A robot's vertical arm is partly carried by a long air cylinder that stands beside it. The cylinder is held at its foot; this part steadies it higher up, and also takes the blow when the arm reaches its lowest point.

Datum: the front face of the steel holder plate, at the arm's centre line.

- Holder: 15 mm thick; two M6 threads in its top edge, 7.5 mm behind the face, 28 and 58 mm to the side.
- Cylinder: 47 mm square with 6 mm corners, centred 63 mm out and 94 mm to the same side. It must slide in from the end.
- Buffer: 30 mm across, centred 3 mm out on the centre line, pressing down with up to 6 kN when the motor drives the arm onto it slowly. A full-speed overrun will be tested.
- The arm slides past: its side is 60 mm off the centre line, its rails come within 18 mm of the holder's face.
- Guide carriages: the upper two sit on the holder's face, 48 mm wide, centred 42 mm to each side of the centre line. Their plastic ends are flush with the holder's top edge.
- 120 a year.

Both jobs lie at the level of the holder's top edge, so one flat plate serves them: 6 mm S235, laser-cut and blackened, held by two M6 screws.

Round the cylinder it has a 47.6 mm square window with 6.3 mm corners. That leaves 0.3 mm a side, so the plate drops over the barrel and still stops it swaying. At least 6 mm of steel remains round the window.

The other end is a strip along the holder's top, 22 mm past the centre line, where the buffer lands. It stands out 17 mm from the holder's face, which catches nearly the whole buffer and misses the passing rails by 1 mm. Toward the arm's side the plate stops 2.5 mm short.

Underneath, the strip needs room. With their plastic ends flush with the holder's top edge, the two guide carriages would touch it, and one that sits slightly high would keep the strip off the holder and take part of the blow. The holder's designer is therefore asked to move the screw holes for these two carriages 1 mm down. That leaves 1 mm under the strip, of which the screws' play in their holes can take 0.3 mm. The plate itself stays flat.

About a third of the buffer bears over the holder itself. The rest acts with a mean lever of 5 mm, taken over the whole load: 6,000 N × 5 mm on 30 × 6 mm is 167 MPa, under the steel's 235. A full-speed overrun may press harder, so the test must show whether the strip stays flat.

The model, in CadQuery:

```python
"""Cylinder stay.

The holder's front face is at x = -315, and outward is -x; y = 0 is the arm's centre line,
with the cylinder toward -y; z = 0 is the plate's underside, on the holder's top edge.
"""

import cadquery as cq

CLEAR = {3: 3.4, 4: 4.5, 5: 5.5, 6: 6.6, 8: 9, 10: 11}
PLATE_T = 15
BEAM_NOSE = -300
HOLDER_Y = (-70, 175)
HOLDER_FACE = BEAM_NOSE - PLATE_T
BALANCE_AT = (-378, -94)
BALANCE_W = 47
STAY_T = 6
STRIP_X = -332
STRIP_END = 22
STRIP_HOLES = (-58, -28)

STRIP_SCREWS = [(HOLDER_FACE + PLATE_T / 2, y) for y in STRIP_HOLES]


def cylinder_plate(t):
    (x, y), w = BALANCE_AT, BALANCE_W / 2 + 7
    points = [
        (x - w, y - w),
        (x + w, y - w),
        (BEAM_NOSE, HOLDER_Y[0] - 8),
        (BEAM_NOSE, STRIP_END),
        (STRIP_X, STRIP_END),
        (STRIP_X, y + w + 1),
        (x - w, y + w + 1),
    ]
    radii = [6, 10, 10, 4, 4, 4, 6]
    plate = cq.Workplane("XY").polyline(points).close().extrude(t)
    for (px, py), r in zip(points, radii):
        plate = plate.edges(cq.selectors.NearestToPointSelector((px, py, t / 2))).fillet(r)
    screws = cq.Workplane("XY").pushPoints(STRIP_SCREWS).circle(CLEAR[6] / 2).extrude(t)
    return plate.cut(screws)


def make_cylinder_stay():
    window = (
        cq.Workplane("XY")
        .center(*BALANCE_AT)
        .rect(BALANCE_W + 0.6, BALANCE_W + 0.6)
        .extrude(STAY_T)
        .edges("|Z")
        .fillet(6.3)
    )
    return cylinder_plate(STAY_T).cut(window)


result = make_cylinder_stay()
```
